Each end of a vacuum capacitor is held by an M6 screw that reaches 6 to 7 mm below the contact face and is tightened to 3 Nm, and this part gives that screw its thread. It is brazed at about 930 °C into a blind bore in soft copper, 10 mm across and 12.5 mm deep from the contact face, on a filler disc 0.2 mm thick; a groove 12 mm across and 1 mm deep surrounds the bore's mouth. The strap must bear on the copper and not on this part, an overlong screw must never push on the copper at the bottom, which is the vacuum wall, and 10,000 are needed a year.

3 Nm on M6 pulls with about 2,500 N, too much for a thread in annealed copper. Stainless steel 304 keeps its strength after brazing. The part is turned from bar, tapped and nickel plated so that the filler wets it.

At 9.94 mm across it leaves 0.06 mm of play for filler to rise. The joint below the groove is 11.1 mm long, so it carries 2,500 / (π × 9.94 × 11.1) = 7 MPa in shear. The length of 12.2 mm sets the mouth 0.1 mm below the contact face, and deeper as the disc melts.

The thread is 8.5 mm deep, beyond the longest proper screw. The core hole goes 1.5 mm further to give the tap room, and leaves 2.2 mm of steel at its edge. An overlong screw therefore jams in the steel. A 6.8 mm countersink leads the screw in.

The part in build123d (millimetres):

```python
"""Insert. Its inner end, which stands on the filler disc, is at z = 0. The threaded mouth is up, at z = 12.2,
and lies 0.1 below the contact face before the disc melts."""

from math import radians, tan
from build123d import *

THREAD_D = 6
THREAD_PITCH = 1
THREAD_DEPTH = 8.5  # a screw goes 6 to 7 in
CORE_D = THREAD_D - THREAD_PITCH
CORE_DEPTH = THREAD_DEPTH + 1.5 * THREAD_PITCH
DRILL_ANGLE = 140
DRILL_POINT = CORE_D / 2 / tan(radians(DRILL_ANGLE / 2))
COUNTERSINK_D = 6.8
SEAT_D = 10
SEAT_DEPTH = 12.5
INSERT_D = SEAT_D - 0.06  # capillary gap for the filler
INSERT_SUNK = 0.1  # the strap bears on the copper, not on the insert
DISC_H = 0.2  # filler under the insert, which settles as this rises round it
INSERT_Z = SEAT_DEPTH - DISC_H
INSERT_H = INSERT_Z - INSERT_SUNK
INSERT_CHAMFER = 0.2

with BuildPart() as insert:
    with BuildSketch():
        Circle(INSERT_D / 2)
    extrude(amount=INSERT_H)
    chamfer(insert.edges().filter_by(GeomType.CIRCLE), INSERT_CHAMFER)
    with Locations((0, 0, INSERT_H)):
        CounterSinkHole(THREAD_D / 2, COUNTERSINK_D / 2, THREAD_DEPTH, counter_sink_angle=90)
        Hole(CORE_D / 2, CORE_DEPTH)
    with Locations((0, 0, INSERT_H - CORE_DEPTH - DRILL_POINT / 2)):
        Cone(0, CORE_D / 2, DRILL_POINT, mode=Mode.SUBTRACT)

result = insert.part
```
